The toy robot needs hands that read as two-jawed grippers. They don't move or carry anything, but they get pulled.

Each sits on the end of an arm, 6.5 mm wide and 6.8 high, with the grain along it. A 2.9 mm dowel stands 3 mm out of the middle of that end. The arm's inner side passes the robot's body with a gap of 0.2 mm, so the hand must not stand proud on that side. When the arm hangs down, the top of the robot's foot is 9.5 mm beyond the arm's end. Expect 20 N sideways at the tip. Indoors, 4,000 a year.

A hand slightly bigger than the arm looks like a hand, so I make it 7 mm wide and 8.2 high. The extra width is all on the outside: the block sits 0.25 mm off the arm's centre line and is flush toward the body. At 7.2 mm long it clears the foot by 2.3.

The jaws come from one slot, 2.8 mm wide and 3.5 deep, cut with a ball mill so that its bottom is round and has no corner to start a split. That leaves jaws 2.7 mm thick. The grain must run along them; across, they would snap off.

Pine is enough here, sawn from planed strip. The dowel's hole is 3 mm wide and breaks through into the slot, 3.7 mm in, so air can leave when the dowel goes in with glue. The wrist is the weak place: 20 N at 7.2 mm puts 20 x 7.2 / 36 = 4 MPa on the glued end grain, inside its rounded edges, if the dowel is ignored. I would pull some to failure before release.

CAD program (OpenSCAD, mm):

```openscad
// Claw. The wrist is at the origin, and the jaws point to -Y.

$fn = 96;

EASE = 0.3;  // sanded edges
ARM_W = 6.5;
CLAW_W = 7;
CLAW_H = 8.2;
CLAW_L = 7.2;
JAW_GAP = 2.8;
JAW_DEPTH = 3.5;
CLAW_OUT = (CLAW_W - ARM_W) / 2;  // flush with the arm on the torso's side
DOWEL_HOLE = 3;
eps = 0.01;

// A blind hole that runs down from z = 0 and ends in the drill's point.
module drill_shape(d, depth) {
    rotate_extrude()
        polygon([[0, eps], [0, -depth - 0.3 * d], [d / 2, -depth], [d / 2, eps]]);
}

// A centred box with all its edges rounded.
module rounded_box(size, r) {
    hull()
        for (x = [-1, 1], y = [-1, 1], z = [-1, 1])
            translate([x * (size[0] / 2 - r), y * (size[1] / 2 - r), z * (size[2] / 2 - r)])
                sphere(r);
}

module slot(length, width) {
    hull()
        for (side = [-1, 1])
            translate([side * (length - width) / 2, 0])
                circle(d = width);
}

difference() {
    translate([CLAW_OUT, -CLAW_L / 2, 0])
        rounded_box([CLAW_W, CLAW_L, CLAW_H], EASE);
    rotate([90, 0, 90])
        linear_extrude(2 * CLAW_W, center = true)
            translate([-CLAW_L, 0])
                slot(2 * JAW_DEPTH, JAW_GAP);
    rotate([-90, 0, 0])
        drill_shape(DOWEL_HOLE, CLAW_L - JAW_DEPTH);
}
```
